Resetting a breaker pushes its trip plunger back onto a magnet, but the reset pin travels up to 2 mm too far. A sprung tappet between the two takes up the rest.

- It slides in the plunger's plastic push rod: bore 2.65 mm, 6 mm long, then a cross window 3.6 mm long and 4.3 mm wide.
- A coil spring, 3.4 mm inside and 5.2 mm outside, sits between rod and tappet. At rest it is 10 mm long and pushes with 30 N; after 2 mm more it pushes with 59 N.
- The plunger's own spring resists with 25 N.
- A 4 mm steel pin presses on the tappet's free end.
- The spring must not push the tappet out. The retaining part is fitted last, through the window.
- 60,000 a year.

The spring starts at 30 N, more than the plunger's 25 N. The tappet therefore moves the plunger home as if solid, and yields only once it is seated.

A headed pin does this. The 2.4 mm shank runs in the bore with 0.25 mm of play and guides the spring from inside. The head is 5 mm across and 1.3 mm thick, so it bears on the spring's end and gives the reset pin a broad face. Cold heading forms the shape from C10C wire, and zinc plating protects it.

From head to retaining clip the shank is 16 mm long: 6 mm of bore and 10 mm of spring. A turned groove, 1.5 mm in diameter, takes an E-clip in the window. The spring loads the groove with 30 N over 1.8 mm², only 17 MPa.

The shank goes on 1.6 mm past the clip's seat. In the 3.6 mm window this leaves exactly 2 mm of travel before its end stops.

The model, in build123d:

```python
"""Tappet. The reset pin pushes it back. Its spring, stronger than the plunger's, seats the plunger and then takes up the overtravel."""

from build123d import *

PIN_D = 4
TAPPET_CLIP = (1.5, 4, 0.4)
TAPPET_SPRING = (0.9, 5.2, 5.5, 12, 10)
TAPPET_D = 2.4
TAPPET_GUIDE = 6
TAPPET_TAIL = 1.6
CUT = Mode.SUBTRACT


def box(x0, x1, y0, y1, r=0):
    return [(x0, y0, r), (x1, y0, r), (x1, y1, r), (x0, y1, r)]


def outline(corners):
    with BuildSketch() as face:
        with BuildLine():
            FilletPolyline(*[c[:2] for c in corners], radius=[sum(c[2:]) for c in corners], close=True)
        make_face()
    return face.sketch


def spun(profile):
    """A round piece from its (radius, z) profile."""
    with BuildPart() as piece:
        with BuildSketch(Plane.XZ):
            add(outline(profile))
        revolve(axis=Axis.Z)
    return piece.part


def grooved(profile, *grooves):
    with BuildPart() as pin:
        add(spun(profile))
        for d, z0, z1 in grooves:
            add(spun(box(d / 2, PIN_D, z0, z1)), mode=CUT)
    return pin.part


TAPPET_L = TAPPET_GUIDE + TAPPET_SPRING[4]
TAPPET_GROOVE = (TAPPET_CLIP[0], -TAPPET_CLIP[2], 0.05)
TAPPET = [(0, -TAPPET_TAIL), (TAPPET_D / 2, -TAPPET_TAIL, 0.2), (TAPPET_D / 2, TAPPET_L), (2.5, TAPPET_L), (2.5, TAPPET_L + 1.3, 0.3), (0, TAPPET_L + 1.3)]

result = grooved(TAPPET, TAPPET_GROOVE)
```
